This piece squeezes the wire in a 35 mm² screw terminal. It hangs on an M6 x 1 screw whose tip bears on a fixed brass bar, so turning the screw draws it up and presses the wire against the bar from below.

Take z from the bar's underside and y along the wire from the screw's axis. The bar is 8 mm wide and 2.5 thick. Wires run from 2.5 mm² up to 7.8 mm across, and the terminal must open 7.9 mm. At 4.5 N m the screw pulls with 3.75 kN, and the wire must then hold against 190 N.

Plastic walls 13 mm apart guide it and must stop it turning. Other walls limit it to y ±4.7, and the floor is at z -10.1. Above, a brass bridge has its underside at z 14.9 and its legs at y ±5, with 1.6 mm radii inside.

Conditions are -40 to 70 °C in a switchboard. We need 100,000 a year, two per product.

A closed loop round bar and wire carries the 3.75 kN in tension, so I fold one from 1.8 mm steel strip. Its two walls see 3,750 / (2 × 9 × 1.8) = 116 MPa; the floor's bending under the wire is to be tested.

The thread needs more than the strip's thickness, which holds only 1.8 turns. I lap both ends of the strip over the top and tap through the two, which gives 3.6 mm of thread. The screw also ties the laps together, so the loop can't open. A single 3.6 mm strip would make the cage 16.4 mm wide, and the walls are 13 apart.

The throat is 9.2 mm wide and 10.45 high: 7.9 for the wire, 2.5 for the bar, and 0.05 left when closed. Outside, 12.8 mm leaves 0.1 a side, so the walls stop it turning. The 9 mm length leaves 0.2 at each end.

DC01 takes the 0.9 mm inner bends in a progressive die. After tapping it's case hardened, for the thread, and zinc plated.

The part in CadQuery (millimetres):

```python
"""Clamp cage. Folded from strip. The screw passes through both laps of its roof and ties them together.

Here z = 0 is the top of the cage's floor: 7.9 below the bar's underside when open, 0.05 below it when closed.
"""

from math import sqrt
import cadquery as cq

MOUTH_X = 4.6
OPENING = 7.9
BAR_T = 2.5
BAR_W = 8
THREAD = 6
CAGE_T, CAGE_R, CAGE_L, THROAT_X, LAP_X, LAP_GAP = 1.8, 0.9, 9, MOUTH_X, 3.8, 0.05
CAGE_ROOF = 2 * CAGE_T + LAP_GAP
CLOSED_GAP = CAGE_R - sqrt(CAGE_R ** 2 - (CAGE_R - THROAT_X + BAR_W / 2) ** 2)  # 0.05 is left when the throat's corners meet the bar
THROAT_H = OPENING + BAR_T + CLOSED_GAP
WALL_X = THROAT_X + CAGE_T  # outside of the walls
LAP_Z = (THROAT_H, THROAT_H + CAGE_T + LAP_GAP)  # undersides of the laps
CAGE_OUTLINE = [
    (-LAP_X, LAP_Z[0]),
    (THROAT_X, LAP_Z[0]),
    (THROAT_X, 0),
    (-THROAT_X, 0),
    (-THROAT_X, LAP_Z[1]),
    (THROAT_X, LAP_Z[1]),
    (THROAT_X, LAP_Z[1] + CAGE_T),
    (-WALL_X, LAP_Z[1] + CAGE_T),
    (-WALL_X, -CAGE_T),
    (WALL_X, -CAGE_T),
    (WALL_X, LAP_Z[0] + CAGE_T),
    (-LAP_X, LAP_Z[0] + CAGE_T),
]


def inside_bend(edge):
    """The throat's four corners, without the end of the upper lap."""
    c = edge.Center()
    return abs(abs(c.x) - THROAT_X) < 0.01 and (c.x < 0 or c.z < LAP_Z[0] + 0.01)


cage = (
    cq.Workplane("XZ")
    .workplane(offset=-CAGE_L / 2)
    .polyline(CAGE_OUTLINE)
    .close()
    .extrude(CAGE_L)
)
cage = cage.edges("|Y").filter(inside_bend).fillet(CAGE_R)
cage = cage.edges("|Y and (<X or >X)").fillet(CAGE_R + CAGE_T)

screw_hole = cq.Workplane("XY", origin=(0, 0, THROAT_H)).circle(THREAD / 2).extrude(CAGE_ROOF)  # M6

result = cage.cut(screw_hole)
```
